The first bone of a robot finger, driven at the knuckle and hinged to a fingertip. 80 a year.

Measured from the knuckle axis, finger straight down:
- Drive: a 4 mm square key, h9 and 18 mm long, turns the bone. A clutch slips at 1.5 N m.
- A fixed gear case, 10 mm wide with an 8 mm radius round the axis, fills the middle of the knuckle. Its lower end is 9.75 mm below the axis, towards the back of the hand.
- A flat link, 1.2 mm thick, moves on each side of the case and needs 0.3 mm of play. Both links run on to the fingertip.
- Fingertip: a tongue 10 mm wide on a 3 mm pin, 38 mm below the knuckle.
- The finger curls 90° towards the palm. The case then lies on the bone's palm side.
- It must stop just past straight.
- Fingers stand 19 mm apart.

Case, links and tongue all need the middle of the finger, so the bone is a channel open to the palm. The slot is 13 mm wide: 10 for the case and 1.5 a side for link and play. At 18 mm overall, that leaves two 2.5 mm cheeks and 1 mm to the next finger.

A thin web across the back joins the cheeks. It starts 10 mm below the knuckle and meets the end of the gear case just past straight, so it is also the stop.

The key's square is broached through both cheeks at 3.96 mm, tight on the smallest key. Its corners have a radius of only 0.15 mm, because a standard 4 mm key's edges are bevelled by just 0.16 to 0.25 mm and would bite up to 0.09 mm into 0.4 mm corners. On the largest key with the smallest bevel, the corners are pressed by √(0.17² + 0.01²) − 0.15 = 0.02 mm, no more than the flats. The same key slides in the clutch's hub, whose designer is asked for 0.15 mm corners too. The key's flats are at least 3.97 − 2 × 0.25 = 3.47 mm wide, and at 1.5 N m the peak pressure on them is about 3 × 1500 / (5 × 3.47²) = 75 MPa. That is safe in 7075-T6, but would creep in a plastic. The fingertip's pin is pressed into 2.97 mm holes.

The bone is milled from bar, slotted, broached and anodised, with 2 mm rounded edges.

The model, in FreeCAD:

```python
"""Phalanx."""

import math

import FreeCAD as App
import Part
from FreeCAD import Vector

PRESS = 0.03
SERVO_KEY = 4
WORM_BUSH = (3, 4.5, 5)  # bore, outer, width
WORM_WASHER = (3, 7.5, 0.75)
WORM_FLOOR = -5.5
SERVO_W = 10
CASE_END = WORM_FLOOR + WORM_WASHER[2] - WORM_BUSH[2]
PHALANX = 38
FINGER_W = 18
FINGER_R = 8
PLAY = 0.3
FINGER_LINK_T = 1.2
FINGER_SLOT, FINGER_STOP = SERVO_W + 2 * (FINGER_LINK_T + PLAY), 0.25 - CASE_END  # a finger's web meets the end of its gear case just past straight
KEY_SEAT, KEY_CORNER, FINGER_EDGE = SERVO_KEY - 0.04, 0.15, 2  # tight on the smallest h9 key; the corners suit a standard key's smallest bevel


def belt(x, length, top, tip):
    """The outline, across X, that runs round a circle at the origin and one at length below it."""
    lean = math.asin((top - tip) / length)
    c, s = math.cos(lean), math.sin(lean)
    a, b = Vector(x, top * c, -top * s), Vector(x, -top * c, -top * s)
    d, e = Vector(x, -tip * c, -length - tip * s), Vector(x, tip * c, -length - tip * s)
    return Part.Wire([
        Part.Arc(a, Vector(x, 0, top), b).toShape(),
        Part.LineSegment(b, d).toShape(),
        Part.Arc(d, Vector(x, 0, -length - tip), e).toShape(),
        Part.LineSegment(e, a).toShape(),
    ])


def key_seat(half):
    key = Part.makeBox(2 * half, KEY_SEAT, KEY_SEAT, Vector(-half, -KEY_SEAT / 2, -KEY_SEAT / 2))
    return key.makeFillet(KEY_CORNER, [e for e in key.Edges if abs(e.CenterOfMass.x) < 0.01])


def phalanx_blank():
    """A channel, open to the palm, round the gear case's head, the links and the fingertip's tongue."""
    half, slot = FINGER_W / 2, FINGER_SLOT / 2
    body = Part.Face(belt(-half, PHALANX, FINGER_R, FINGER_R - 0.5)).extrude(Vector(FINGER_W, 0, 0))
    body = body.makeFillet(FINGER_EDGE, [e for e in body.Edges if abs(e.CenterOfMass.x) > half - 0.01])
    corners = [(-12, 12), (-12, -FINGER_STOP), (-6.1, -FINGER_STOP), (-6.1, 9 - PHALANX), (-12, 9 - PHALANX), (-12, -50), (12, -50), (12, 12)]
    channel = Part.makePolygon([Vector(-slot, y, z) for y, z in corners + corners[:1]])
    body = body.cut(Part.Face(channel).extrude(Vector(FINGER_SLOT, 0, 0)))
    return body.cut(Part.makeCylinder((3 - PRESS) / 2, FINGER_W, Vector(-half, 0, -PHALANX), Vector(1, 0, 0)))


phalanx = phalanx_blank().cut(key_seat(FINGER_W / 2))

result = phalanx.removeSplitter()
Part.show(result)
```
